This part holds a track's gearmotor in the robot's hull. The same part must serve left and right, so 600 a year.

The datum is the motor's axis at the gearhead's front face. The gearhead is 50 mm across and reaches 28 mm back; a 58 mm motor follows. On its face are a 30 mm pilot and four M4 threads on a 39 mm circle. Ahead of it, the pinion's hub starts at 11 mm, and the middle of the teeth is at 23 mm.

The hull offers a flat aluminium pad 29.1 mm below the axis. You have 60 mm across the axis, and the pad may be drilled from below. The teeth push with up to 630 N, in both directions. The axis must return to its place after a motor change, or the gears run badly. It is dry inside, but the robot falls down steps.

A plain upright plate would rock on its narrow foot under the tooth load, so I make an angle bracket whose foot reaches 18 mm back under the gearhead. A 51 mm bore through the foot clears the gearhead, and the metal left at each side braces the 6 mm plate.

Four M4 screws from below enter at 21 mm to each side, where the cradle is thick enough for 9.2 mm of thread. With 3 kN in each, the 24 mm foot stays shut up to 12,000 x 0.024 / 6 = 48 N m. The whole tooth force, if it stood upright, would tip it with 630 x 0.029 = 18 N m.

Two 3 mm dowels bring the axis back after a motor change. One sits in a hole and the other in a short slot, so they don't fight over their spacing.

It is milled from 6061 billet, the cradle's side first. The plate is 54 mm wide and symmetrical but for the slot, so one part serves both sides.

The part in CadQuery (millimetres):

```python
"""Motor plate. An angle bracket, drawn about the track motor's axis, y up. Its foot cradles the gearhead, so that its cheeks are the plate's gussets; four screws and two dowels,
one in a hole and one in a slot, hold it in the tub."""

import math
import cadquery as cq

RUN = 0.05
LEAD = 0.4
PITCH = {2: 0.4, 2.5: 0.45, 3: 0.5, 4: 0.7, 5: 0.8, 6: 1, 8: 1.25, 16: 1.5}
CLEAR = {2: 2.4, 2.5: 2.9, 3: 3.4, 4: 4.5, 5: 5.5}
AXLE_X, AXLE_Z = 254, 89
BELLY_Z = 24
WALL = 3
FLOOR_Z = BELLY_Z + WALL
TRACK_MODULE = 1.25
TRACK_TEETH = (48, 54)
TRACK_MOTOR_DIP = 28
MOTOR_PLATE_T = 6
MOTOR_PLATE_Z = FLOOR_Z + 3
MOTOR_PLATE_R, MOTOR_FOOT_L, MOTOR_FOOT_X = 27, 18, 21  # the plate's foot reaches in under the gearhead
MOTOR_PLATE_FEET, MOTOR_PLATE_DOWELS, DOWEL_DEPTH = (1.5, -13.5), (-6,), 6  # rows across the foot, from the gearhead's face
TRACK_CENTRES = TRACK_MODULE * sum(TRACK_TEETH) / 2
TRACK_MOTOR = (AXLE_X - TRACK_CENTRES * math.cos(math.radians(TRACK_MOTOR_DIP)), AXLE_Z - TRACK_CENTRES * math.sin(math.radians(TRACK_MOTOR_DIP)))


def under_foot(rows):
    return [(x, z) for x in (-MOTOR_FOOT_X, MOTOR_FOOT_X) for z in rows]


floor, r = MOTOR_PLATE_Z - TRACK_MOTOR[1], MOTOR_PLATE_R

plate = (
    cq.Workplane("XY")
    .moveTo(-r, floor)
    .lineTo(r, floor)
    .lineTo(r, 0)
    .threePointArc((0, r), (-r, 0))
    .close()
    .moveTo(0, 0)
    .circle(30 / 2)
    .polarArray(39 / 2, 45, 360, 4)
    .circle(CLEAR[4] / 2)
    .extrude(MOTOR_PLATE_T)
)
# lead-in chamfer of the motor's seat
plate = plate.faces("<Z").edges(cq.selectors.RadiusNthSelector(1)).chamfer(LEAD)

foot = (
    cq.Workplane("XY")
    .moveTo(-r, floor)
    .lineTo(r, floor)
    .lineTo(r, -8)
    .lineTo(-r, -8)
    .close()
    .extrude(-MOTOR_FOOT_L)
    .cut(cq.Workplane("XY").circle(51 / 2).extrude(-MOTOR_FOOT_L))
)

fixed, slotted = under_foot(MOTOR_PLATE_DOWELS)
part = (
    plate.union(foot)
    .copyWorkplane(cq.Workplane("XZ", origin=(0, floor, 0)))  # sketches in x and z
    .pushPoints(under_foot(MOTOR_PLATE_FEET))
    .circle(4 / 2)
    .cutBlind(-9.2)
    .pushPoints(under_foot(MOTOR_PLATE_FEET))
    .circle((4 - PITCH[4]) / 2)
    .cutBlind(-(9.2 + 2 * PITCH[4]))
    .pushPoints([fixed])
    .circle(3 / 2)
    .cutBlind(-DOWEL_DEPTH)
    .pushPoints([slotted])
    .slot2D(1 + 3 + RUN, 3 + RUN)
    .cutBlind(-DOWEL_DEPTH)
)

result = part
```
